- Job: closes the underside of a miniature actuator over its circuit boards and takes the pull on its cable.
- Datum: the plane of two standoff feet, z up, on the actuator's axis; angles from the cable exit.
- Standoffs: 1.7 mm across, at radius 4.3 mm, −56° and 124°, tapped M1 from below.
- Chassis above: spigot 10.46 mm across, down to z 4.05; band 11.5 mm across, underside at z 4.55. The outsides should be flush.
- Boards are 10.2 mm across; their lowest part is at z 0.15.
- Cable at 0°: already latched when this part goes on from below. An anchor block on it, 3.6 mm wide, runs from z 0.8 to 4.45. Its ears, 4.3 mm wide, end 4.75 mm from the axis. A pad under the cable needs a floor at z 0.
- Pull: 10 N outward.
- Room: 1.3 mm below the datum, screw heads included.
- Clean, dry air; 2,000 a year.

A round cup with one slot suits turning from aluminium bar, with the screw holes drilled and the slot milled afterwards, then black anodising.

The bore is 10.5 mm: 0.04 mm over the spigot, and 0.1 mm clear of the standoffs, which reach 5.15 mm from the axis. With the outside at 11.5 mm the wall is 0.5 mm.

The floor is 0.35 mm thick, too thin to sink a screw head, so the heads stay outside within the room allowed. Two 1.1 mm holes pass M1 screws, which pull the floor against the standoffs. The rim stops 0.1 mm short of the band, so the screws never load the rim.

The cable slot is 3.7 mm wide and open to the rim, because the cup must slide up over a latched cable. It gives the anchor 0.05 mm each side and leaves 0.3 mm of wall in front of each ear to take the pull.

The part in CadQuery (millimetres):

```python
"""Base. Here z = 0 is the floor's underside, 0.35 mm below the brief's datum, the plane of the standoff feet."""

import math
import cadquery as cq

CAN_D = 11.5
CAN_BORE = 10.5
CAN_EDGE_R = 0.3
EDGE_BREAK = 0.1
CLEAR_D = 1.1
BASE_SCREW_R = 4.3
BASE_SCREW_ANGLES = (-56, 124)
BASE_H = 4.8
FLOOR_T = 0.35
CORNER_R = 0.55
CABLE_SLOT_W = 3.7  # open to the rim, so that the base goes on over the latched cable


def polar(radius, angle):
    return radius * math.cos(math.radians(angle)), radius * math.sin(math.radians(angle))


BASE_SCREWS = [polar(BASE_SCREW_R, a) for a in BASE_SCREW_ANGLES]

cable_slot = (
    cq.Workplane("XY")
    .box(CAN_D, CABLE_SLOT_W, BASE_H + CORNER_R, centered=(False, True, False))
    .edges("|X").fillet(CORNER_R)
    .translate((0, 0, FLOOR_T))
)

base = (
    cq.Workplane("XY")
    .circle(CAN_D / 2).extrude(BASE_H)
    .faces("<Z").edges().fillet(CAN_EDGE_R)
    .faces(">Z").workplane().hole(CAN_BORE, BASE_H - FLOOR_T)
    .faces(">Z").edges().chamfer(EDGE_BREAK)
    .cut(cable_slot)
    .copyWorkplane(cq.Workplane("XY"))
    .pushPoints(BASE_SCREWS).circle(CLEAR_D / 2).cutBlind(BASE_H)
)

result = base
```
